Wires that pass through a turning robot joint twist with it, by up to a full turn either way. The crimps in their plug must not feel that. Design the piece that holds the wires just behind the plug.

It sits on the rear face of a round driver board, Ø49; take that face as z = 0, plus away from the board, with the joint's axis as centre. The 10-way plug is about 22 mm wide, centred at y = -13. Ten wires leave it as a bundle of 3.6 mm, run toward the axis and turn round with their middle 12.4 mm behind the board. A magnet ring of Ø16 turns on the axis up to z = 3.5, and a tube end of Ø11 up to z = 5.

One of the board's M2 screws, at y = -21.7, may be shared. Stay within 25 mm of the axis. The plug must go in and out with the piece fitted. Six per robot, 1,200 a year.

The load is only the drag of ten thin wires, while the shape has a frame, an arch and small slots. Printed resin gives that in one piece without a mould, and it insulates beside the board's contacts.

A U-shaped frame, 2 mm thick, stands 2.5 mm off the board and leaves a 25.2 mm opening, so the plug passes through. It is held by a 1.2 mm ear under the board's own M2 screw, so the board needs no extra hole.

An arch 3 mm wide crosses at y = -6.5, between plug and axis. Its middle is 7.8 mm above the board underneath, 2.8 mm clear of the tube's end. Its top is at z = 10.3, just under the bundle, so the wires lie on it without a kink. Two slots of 2.2 mm take a cable tie, and a pad of 9.6 x 5.6 mm spreads its grip. Twist ends at the tie.

CAD program (FreeCAD, mm):

```python
"""Cable retainer 50."""

import FreeCAD as App
import Part
from FreeCAD import Vector

CLEARANCE = {2: 2.4}
Z = Vector(0, 0, 1)
BEARING_WIDTH = 4
BEARING_LIP = 1
PILLAR_HIGH = 9
BOARD_THICK = 1.6
COUNTER_THICK = 1
RETAINER_LOW = 2.5
RETAINER_THICK = 2
RETAINER_EAR = 1.2

# The small joint module. z = 0 is the seam between its two links, and the output looks along +z.
d = 50  # reducer and seat
ring_end, gear_long, motor_long = 10, 12, 12  # lengths: output bearing, strain-wave set, stator
plug_at = 13
LINK_WALL = 4
PITCH_SEAM = 12.5  # from the arm's middle plane, on the cap's side
BARREL_END = 62

z_gear = -ring_end
z_housing = z_gear - gear_long
z_motor = z_housing - BEARING_LIP - BEARING_WIDTH
z_plate = z_motor - motor_long - 0.5
z_wave = z_plate - BEARING_WIDTH
z_brake = z_wave - COUNTER_THICK
z_board = z_brake - PILLAR_HIGH
z_back = z_board - BOARD_THICK
bundle = 3.6
loop = PITCH_SEAM + BARREL_END - LINK_WALL + z_back - 3  # how far behind the board the bus wires turn round


def block(xs, ys, zs, corner=0):
    """A box between two values on each axis; corner rounds its upright edges."""
    low, high = zip(*map(sorted, (xs, ys, zs)))
    box = Part.makeBox(*(b - a for a, b in zip(low, high)), Vector(*low))
    if corner:
        upright = [e for e in box.Edges if e.BoundBox.ZLength > max(e.BoundBox.XLength, e.BoundBox.YLength)]
        box = box.makeFillet(corner, upright)
    return box


def prism(points, on, amount):
    """Extrudes a polygon from a plane; a third number rounds that corner."""
    corners = [Vector(p[0], p[1], 0) for p in points]
    solid = Part.Face(Part.makePolygon(corners + corners[:1])).extrude(Z * amount)
    for p in points:
        if p[2:]:
            middle = Vector(p[0], p[1], amount / 2)
            solid = solid.makeFillet(p[2], [e for e in solid.Edges if e.CenterOfMass.distanceToPoint(middle) < 1e-4])
    return solid.transformed(on.toMatrix())


def mirrored(half):
    """A whole outline from its +x half."""
    return [*half, *((-x, *rest) for x, *rest in reversed(half))]


screw_at, half, back, bridge = Vector(0, 3.3 - d / 2, 0), 12.6, -plug_at - 3.8, -plug_at / 2
top = loop - bundle / 2 - 0.3

sides = [(half, back, 0.5), (half, bridge + 1.5), (half + 2.5, bridge + 1.5), (half + 2.5, back - 2.5, 4), (2.4, screw_at.y + 2.2)]
plate = prism(mirrored(sides), App.Placement(Vector(0, 0, RETAINER_LOW), App.Rotation()), RETAINER_THICK)

ear_end = Part.Arc(
    screw_at + Vector(-2.4, 0, 0), screw_at + Vector(0, -2.4, 0), screw_at + Vector(2.4, 0, 0)
).toShape()
ear_sides = Part.makePolygon([screw_at + Vector(x, y, 0) for x, y in [(2.4, 0), (2.4, 2.2), (-2.4, 2.2), (-2.4, 0)]])
ear = Part.Face(Part.Wire([ear_end, *ear_sides.Edges])).extrude(Z * RETAINER_EAR)
step = block((-2.4, 2.4), (screw_at.y + 2.2, screw_at.y + 4.4), (0, RETAINER_LOW))

arch = [(4, top - 2.5), (half, top - 4.5), (half, RETAINER_LOW), (half + 2.5, RETAINER_LOW), (half + 2.5, top - 2.5, 1.5), (4, top)]
upright = App.Placement(Vector(0, bridge + 1.5, 0), App.Rotation(Vector(1, 0, 0), 90))
span = prism(mirrored(arch), upright, 3)
pad = block((-4.8, 4.8), (bridge - 2.8, bridge + 2.8), (top - 2.5, top), corner=1)

piece = plate.multiFuse([ear, step, span, pad]).removeSplitter()
for s in (1, -1):  # the tie's two slots
    piece = piece.cut(block((s * 1.2, s * 3.4), (bridge - 1.5, bridge + 1.5), (top - 3, top + 1)))
piece = piece.cut(Part.makeCylinder(CLEARANCE[2] / 2, RETAINER_LOW + RETAINER_THICK + 1, screw_at - Z * 0.5))

result = piece.removeSplitter()
Part.show(result)
```
